One of these sits on each end of a servo motor's stator stack, so that 230 V coils can be wound over the teeth without touching iron; 4,000 are needed a year. With the stack's end face as datum, the stack is 76 mm outside and 44 mm in the bore, with twelve 6 mm teeth and slots reaching, along the teeth, from 23.5 to 32.5 mm off the axis; slot liners stand 3 mm out of it, and the end turns rise 2.5 mm at the bore side and 4.4 mm at the outside above whatever carries them, at up to 120 °C. A 72 mm ring-shaped circuit board must be carried clear of the end turns at the rear end, the rotor turns in the bore, and at the front end a 74 mm housing bore and a shield 9 mm from the stack limit the room.

The wire needs a hard, insulating former with slots that match the stack, which at 4,000 a year is a moulding. PBT with 30% glass stays stiff at winding heat, and the V0 grade resists fire.

The base is 3 mm thick, level with the liners' ends, and keeps the turns that far from the iron. It is 72 mm across, at least 1 mm clear of the housing all round. Its 44.4 mm bore stays behind the stack's own, out of the rotor's way.

Twelve lips, 5.6 mm wide, rise 3.5 mm above the base at the bore side, where the turns rise 2.5 mm; they keep wire off the rotor. An outer rim reaches 8.5 mm from the stack. That leaves about 1 mm between the highest turns and the board, and 0.5 mm to the shield in front.

Rim and lips have 1° of draft and rise from one flat side, so a plain two-plate mould does.

The model, in CadQuery:

```python
"""End insulator."""

from math import cos, radians, sin, tan
import cadquery as cq

DRAFT = 1
EDGE_BREAK = 0.3
SLOTS = 12
STATOR_BORE = 44
TOOTH_W, SHOE_AT, YOKE_AT, SLOT_MOUTH, SLOT_R = 6, 23.5, 32.5, 2, 0.7
CAP_T, CAP_D, CAP_RIM_T, CAP_RIM_H, CAP_LIP_H, CAP_LIP_T, CAP_LIP_W = 3, 71, 1.5, 8.5, 6.5, 1.1, 5.6
CAP_BORE = STATOR_BORE + 0.4


def turned(point, angle):
    """A point turned about the origin."""
    x, y = point
    c, s = cos(radians(angle)), sin(radians(angle))
    return (x * c - y * s, x * s + y * c)


def lean(height, angle):
    """What a drafted face loses over a height."""
    return height * tan(radians(angle))


HALF_SLOT = 180 / SLOTS


def slot_side():
    """Two corners of a slot that lies along x: under the shoe and at the yoke."""
    flank = TOOTH_W / 2
    return [turned(p, -HALF_SLOT) for p in ((SHOE_AT, flank), (YOKE_AT, flank))]


def slot_corners():
    throat = (SHOE_AT - SLOT_MOUTH / 2 * sin(radians(HALF_SLOT))) / cos(radians(HALF_SLOT))
    half = [(STATOR_BORE / 2 - 0.5, -SLOT_MOUTH / 2), (throat, -SLOT_MOUTH / 2)] + slot_side()
    bottom = (YOKE_AT / cos(radians(HALF_SLOT)), 0)
    return half + [bottom] + [(x, -y) for x, y in reversed(half)]


# All slot corners are rounded except those of the mouth
slot = (
    cq.Workplane("XY")
    .polyline(slot_corners())
    .close()
    .extrude(CAP_T)
    .edges("|Z")
    .filter(lambda e: abs(abs(e.Center().y) - SLOT_MOUTH / 2) > 0.01)
    .fillet(SLOT_R)
)

insulator = cq.Workplane("XY").circle((CAP_D + 1) / 2).circle(CAP_BORE / 2).extrude(CAP_T)
for i in range(SLOTS):
    insulator = insulator.cut(slot.rotate((0, 0, 0), (0, 0, 1), HALF_SLOT + i * 360 / SLOTS))

# The rim carries the winding board; the lips keep the end turns out of the bore
top, slope = CAP_RIM_H, 2 * lean(CAP_RIM_H - CAP_T, DRAFT)
inner = CAP_D - 2 * CAP_RIM_T
rim = (
    cq.Workplane("XZ")
    .polyline([
        (inner / 2, CAP_T),
        (CAP_D / 2, CAP_T),
        ((CAP_D - slope) / 2, top),
        ((inner + slope) / 2, top),
    ])
    .close()
    .revolve(360, (0, 0, 0), (0, 1, 0))
)
insulator = (
    insulator.union(rim)
    .edges("%CIRCLE")
    .filter(lambda e: abs(e.Center().z - CAP_T) < 0.01 and inner / 2 - 0.01 < e.radius() < CAP_D / 2 + 0.01)
    .fillet(EDGE_BREAK)
)

lips = (
    cq.Workplane("XY", origin=(0, 0, CAP_T))
    .polarArray(SHOE_AT - CAP_LIP_T / 2, 0, 360, SLOTS)
    .rect(CAP_LIP_T, CAP_LIP_W)
    .extrude(CAP_LIP_H - CAP_T, taper=DRAFT)
)

result = insulator.union(lips)
```
